- Holds a 58.7 mm tow ball in a trailer coupler, and slides up to release it. The ball's socket is 59.4 mm across, so the ball can give 0.33 mm forward.
- Datum: ball centre; the slide axis leans 42° rearward from vertical, "up" along it.
- Behind: a flat guide face 44 mm back, between walls 64.2 mm apart, from 4 mm below the centre to 55 mm above. An arch that lets the ball in is cut into its lower edge, 25 mm in radius, its top 10 mm above the centre. So nothing backs the part straight behind the ball.
- Above: a tunnel 34 mm wide, its round front end 9 mm ahead of the centre, its roof 103 mm up. The part must rise 22 mm inside it.
- A draw bolt on a line 8 mm behind the centre lifts it: 10 mm shoulder at 58 mm up, 5/16 in thread below that, ending at 33 mm. Nut and washer sit above the ball. A spring round the bolt, 16 mm outside, presses the part down from the tunnel's roof.
- When shut, a 5 mm thick safety hook comes in from the front, about 76 mm up and 4 to 7 mm ahead of the centre. It must keep the part down.
- Ball load: 20 kN rearward. It must not back out, even greased.
- 2,000 a year.

Backing out is the danger, so the shape starts from a wedge. The hollow for the ball, 29.7 mm in radius, is tilted 3° to the flat back. The ball's 20 kN then lifts with only 1.0 kN, while friction on the back holds 2.0 kN at a coefficient of 0.1.

The shoe is 62 mm wide at the back, to bear on the guide on both sides of the arch, and about 14.5 mm thick behind the ball at its tip. Taken as a beam over 50 mm, with only its lowest 20 mm counted, it sees 20,000 × 50 / 4 / (20 × 14.5² / 6), or about 360 MPa. That calls for heat-treated steel, with a yield of at least 650 MPa. A 10 mm head reaches forward over the ball to the draw bolt. It is 32 mm wide with a round end, which leaves 1 mm all round in the tunnel, and has an 8.4 mm hole. A finger 8 mm wide stands on it up to 78 mm, right under the hook.

Hollow, head and finger in one piece would mean a lot of milling, so it is investment cast in 42CrMo4, quenched and tempered, with the bolt hole drilled.

CAD program (OpenSCAD, mm):

```openscad
// Ball clamp. A bolt between ball and guide, too slim a wedge for the ball to drive it back even when greased. It has no adjustment.

$fn = 96;

IN = 25.4;
BALL_R = IN * 37 / 32;
SOCKET_R = 29.7;
BOLT_OFFSET = -8;
GUIDE_FACE = -44;
CLAMP_TIP = -2;
CLAMP_HEAD = 48;
CLAMP_TOP = 58;
CLAMP_W = 32;
CLAMP_BACK_W = 62;
WEDGE = 3;
FINGER_TOP = 78;

back = GUIDE_FACE + 0.15;
front = BOLT_OFFSET + CLAMP_W / 2;
eps = 0.01;

module shoe() {
    offset(r = 1.5) offset(delta = -1.5)
        polygon([
            [back, -CLAMP_BACK_W / 2], [back + 8, -CLAMP_BACK_W / 2], [-24, -CLAMP_W / 2], [-20, -CLAMP_W / 2],
            [-20, CLAMP_W / 2], [-24, CLAMP_W / 2], [back + 8, CLAMP_BACK_W / 2], [back, CLAMP_BACK_W / 2],
        ]);
}

// the hollow lies behind the ball
module socket() {
    rotate([0, WEDGE, 0])
        translate([SOCKET_R - BALL_R + 0.15, 0, 0])
            cylinder(h = 3 * CLAMP_HEAD, r = SOCKET_R, center = true, $fn = 240);
}

// runs under the tunnel's roof
module head() {
    translate([0, 0, CLAMP_HEAD])
        linear_extrude(CLAMP_TOP - CLAMP_HEAD)
            difference() {
                union() {
                    shoe();
                    translate([BOLT_OFFSET - CLAMP_W / 2, 0]) square(CLAMP_W, center = true);
                    translate([BOLT_OFFSET, 0]) circle(CLAMP_W / 2, $fn = 192);
                }
                translate([BOLT_OFFSET, 0]) circle(d = 8.4);
            }
}

// the safety hook lies over this finger and locks the clamp down
module finger() {
    rotate([90, 0, 0])
        linear_extrude(8, center = true)
            polygon([
                [front - 6.5, CLAMP_TOP - eps], [front - 0.6, CLAMP_TOP - eps],
                [front - 0.6, FINGER_TOP - 3.5], [front - 6.5, FINGER_TOP],
            ]);
}

module clamp() {
    difference() {
        translate([0, 0, CLAMP_TIP])
            linear_extrude(CLAMP_HEAD - CLAMP_TIP + eps) shoe();
        socket();
    }
    head();
    finger();
}

clamp();
```
